Cover for a motor drive, 3,000 a year. It keeps hose water out and sheds the heat without a fan in 40 °C air. Heights start at its lower rim, x at its middle.

- Base: 108 x 81 mm, its sealing face 1.2 mm below the rim, with a gasket 1.5 thick between. Its long walls, 74.2 mm over their outsides, rise to 9 mm and hold M3 threads at x ±47.8, y ±34.3. The screws go in through the roof; soft aluminium washers, 0.5 mm thick, under their heads seal the holes.
- Power board: 76 x 66 mm, centred at x -6.5, back face 38 mm up, four M3 studs at x -27.5 and 12.5, y ±28. Its hot parts lie in rows at x 2.5, 11 and 19.5; a soft thermal pad, 1 mm thick, is stuck inside the cover and lies against its back.
- A connector soldered to that board leaves through the front wall: neck 51 x 21 mm, centre 23.2 mm up, M3 screws at y -29.5, 10 higher, and y 29.5, 10 lower. Its flange bears on the inside of the wall through a gasket that rings the neck and both screws.

Stay below 80 mm.

Fins, bosses and thin walls in one piece at this volume mean die casting, in A380. Walls are 3 mm and the roof 2.5 mm thick, with 0.8 degrees of draft outside and 1.4 inside.

Heat leaves through the board's back. Three bars hang from the roof over the hot rows and end 0.8 mm above the board, which squeezes the pad by 0.2 mm. Above them stand fifteen fins at 5.5 mm pitch, up to 9.5 mm high; the whole cover is 57.5 mm high. The outer fins are shorter and leave the corner screws free.

Four bosses carry the board. It comes in with its connector attached, so the front window is 0.5 mm taller than the neck's play needs. The board slides in low, clear of the pad, then closes square on it.

Four ribs inside the long walls end at 9 mm and land on the base's walls. They limit the gasket's squeeze to 0.3 mm. Rim, ribs, bosses and bars are milled from one zero.

The model, in CadQuery:

```python
"""Controller cover. BOARD_SCREWS and BARS_AT count x along the motor, where the cover's middle is at BOX_AT; the solid has x = 0 there."""

import cadquery as cq
from math import radians, tan

M3_CLEAR_D = 3.4
BOX_AT, BOX_L, BOX_W, BOX_R, WALL = 178.5, 108, 81, 4, 3
COVER_H, ROOF_T, OUTER_DRAFT, INNER_DRAFT, BOSS_DRAFT = 48, 2.5, 0.8, 1.4, 4
FIN_PITCH, FIN_ROOT, FIN_TIP, FIN_SUNK = 5.5, 2.3, 1.5, 1.5
FINS = [(range(-5, 6), 9.5, 105, 1), ((-6, 6), 7.5, 87, 1), ((-7, 7), 5.2, 87, 0)]  # places, height, length, radius at the foot
PAD_W, PAD_H = 70, 42  # the machined face round the header
COVER_SCREW_AT, COVER_BORE, ROOF_BOSS = (47.8, 34.3), (6.2, 3.5), (10, 8.5, 6.5)
STOP_AT, STOP_W, STOP_IN, STOP_Z = 41.5, 4, 3.5, 9  # ribs close to the screws that limit the gasket's squeeze
HEADER_Z = 23.2
HEADER_NECK = (51, 21)
HEADER_SCREWS, HEADER_BORE, WINDOW_PLAY, WINDOW_R = [(-29.5, 10), (29.5, -10)], (6.5, 1.5), 0.2, 2.5
HEADER_HOLE_D = 3.6
BOARD_DROP = 0.5  # the window lets the power board slide in this far clear of the thermal pad, and then close square on it
HEADER_SEAT_W = 72.6
HEADER_SEAT_H = 38
HEADER_SEAT_R = 4
WINDOW = (HEADER_NECK[0] + 2 * WINDOW_PLAY, HEADER_NECK[1] + 2 * WINDOW_PLAY + BOARD_DROP, WINDOW_R + WINDOW_PLAY)
WINDOW_Z = HEADER_Z - BOARD_DROP / 2
POWER_Z = 38
BOARD_SCREWS = [(x, y) for x in (151, 191) for y in (-28, 28)]
BOARD_BOSS_D, BOARD_THREAD_L = 6.5, 5.5
BARS_AT, BAR_WS, BAR_L = (181, 189.5, 198), (4.5, 4.5, 2.5), 42  # heat bars over MOSFETs and shunts; the last also backs the board beside the socket that the motor's plug is pushed into
PAD_GAP = 0.8
PITCH = {3: 0.5, 4: 0.7, 5: 0.8, 6: 1, 8: 1.25, 10: 1.5}
TAP_DRILL = {3: 2.5, 4: 3.3, 5: 4.2, 6: 5, 8: 6.8, 10: 8.5}


def drilled_depth(m, thread):
    """A blind tapped hole is drilled three pitches deeper than its thread."""
    return thread + 3 * PITCH[m]


COVER_SCREW_POINTS = [(s * COVER_SCREW_AT[0], t * COVER_SCREW_AT[1]) for s in (1, -1) for t in (1, -1)]
BOARD_BOSS_POINTS = [(x - BOX_AT, y) for x, y in BOARD_SCREWS]


def tapped_hole(m, thread):
    """What a drill, and a tap of size m after it, take away above z = 0."""
    r, depth = TAP_DRILL[m] / 2, drilled_depth(m, thread)
    points = [(0, 0), (m / 2, 0), (m / 2, thread), (r, thread), (r, depth), (0, depth + r * tan(radians(20)))]
    return cq.Workplane("XZ").polyline(points).close().revolve(360, (0, 0, 0), (0, 1, 0))


def lean(height, angle):
    return height * tan(radians(angle))


def rounded(length, width, radius):
    return cq.Sketch().rect(length, width).vertices().fillet(radius).reset()


def drafted(length, width, radius, z0, z1, angle, at=(0, 0)):
    """A rounded block that narrows from z0 to z1 by its draft."""
    less = lean(abs(z1 - z0), angle)
    start = rounded(length, width, radius)
    end = rounded(length - 2 * less, width - 2 * less, radius - less)
    return (
        cq.Workplane("XY", origin=(*at, z0))
        .placeSketch(start, end.moved(cq.Location((0, 0, z1 - z0))))
        .loft(ruled=True)
    )


def fin(height, length, foot):
    """A cooling fin with round ends, on z = 0."""
    reach, tip = height + FIN_SUNK, FIN_TIP / 2
    side = [(FIN_ROOT / 2 + foot, -FIN_SUNK), *[(FIN_ROOT / 2 + foot, -0.2), (FIN_ROOT / 2, 0)] * bool(foot), (tip, height)]
    profile = cq.Sketch().polygon([*side, *[(-y, z) for y, z in side[::-1]], side[0]])
    if foot:
        profile = profile.vertices(">>Y[-2]").fillet(foot).reset()
    profile = profile.vertices(">Y").fillet(0.8 * tip).reset()
    cut = cq.Workplane("YZ", origin=(reach - length / 2, 0, 0)).placeSketch(profile)
    end = cut.revolve(90, (0, -FIN_SUNK, 0), (-1, -FIN_SUNK, 0))
    return cut.extrude(length - 2 * reach).union(end).union(end.rotate((0, 0, 0), (0, 0, 1), 180))


def cover_shell():
    """The cover as it is cast."""
    roof, wall_y = COVER_H - ROOF_T, BOX_W / 2 - WALL
    room = (
        cq.Workplane("XY")
        .placeSketch(rounded(BOX_L - 2 * WALL, BOX_W - 2 * WALL, WALL))
        .extrude(roof, taper=INNER_DRAFT)
        .faces(">Z").edges().fillet(1)
    )
    cover = (
        cq.Workplane("XY")
        .placeSketch(rounded(BOX_L, BOX_W, BOX_R))
        .extrude(COVER_H, taper=OUTER_DRAFT)
        .faces(">Z").edges().fillet(1)
    )
    pad = cq.Workplane("XY").box(2, PAD_W, PAD_H, centered=(False, True, False))
    cover = cover.union(pad.translate((-BOX_L / 2, 0, 0)))
    for places, *sizes in FINS:
        rib = fin(*sizes)
        for k in places:
            cover = cover.union(rib.translate((0, k * FIN_PITCH, COVER_H)))
    cover = cover.cut(room)
    tall = roof + 1 - POWER_Z
    for x, y in BOARD_BOSS_POINTS:  # bosses
        cover = cover.union(
            cq.Workplane(obj=cq.Solid.makeCone(BOARD_BOSS_D / 2, BOARD_BOSS_D / 2 + lean(tall, BOSS_DRAFT), tall, cq.Vector(x, y, POWER_Z)))
        )
    for point in COVER_SCREW_POINTS:  # corner blocks under the screws' heads
        cover = cover.union(drafted(*ROOF_BOSS[:2], 3, roof + 1, COVER_H - ROOF_BOSS[2], BOSS_DRAFT, point))
    for x, width in zip(BARS_AT, BAR_WS):  # heat bars
        low = POWER_Z + PAD_GAP
        grown = 2 * lean(roof + 1 - low, BOSS_DRAFT)
        cover = cover.union(drafted(width + grown, BAR_L + grown, 1.5, roof + 1, low, BOSS_DRAFT, (x - BOX_AT, 0)))
    for x, side in [(x, side) for x in (-STOP_AT, STOP_AT) for side in (-1, 1)]:  # stop ribs
        grown = 2 * lean(roof + 1 - STOP_Z, 1)
        at = (x, side * (wall_y - STOP_IN / 2 + 0.5))
        cover = cover.union(drafted(STOP_W + grown, STOP_IN + 1 + grown, 1.4, roof + 1, STOP_Z, 1, at))
    return cover


shell, board_screw = cover_shell(), tapped_hole(3, BOARD_THREAD_L)
front = cq.Plane(origin=(-BOX_L / 2, 0, HEADER_Z), xDir=(0, -1, 0), normal=(-1, 0, 0))
seat = (  # the header's flat seat inside the front wall
    cq.Workplane("XY", origin=(WALL - BOX_L / 2 + HEADER_SEAT_R, 0, 0))
    .slot2D(HEADER_SEAT_W, 2 * HEADER_SEAT_R, 90)
    .extrude(HEADER_SEAT_H)
)
window = cq.Workplane("YZ", origin=(-BOX_L / 2, 0, WINDOW_Z)).placeSketch(rounded(*WINDOW)).extrude(WALL + 1)
cover = (
    shell.cut(seat)
    .cut(window)
    .copyWorkplane(cq.Workplane(front))
    .pushPoints([(-y, z) for y, z in HEADER_SCREWS])
    .cboreHole(HEADER_HOLE_D, *HEADER_BORE, WALL + 1)
    .copyWorkplane(cq.Workplane("XY", origin=(0, 0, COVER_H)))
    .pushPoints(COVER_SCREW_POINTS)
    .cboreHole(M3_CLEAR_D, *COVER_BORE, ROOF_BOSS[2])
)
for x, y in BOARD_BOSS_POINTS:
    cover = cover.cut(board_screw.translate((x, y, POWER_Z)))

result = cover
```
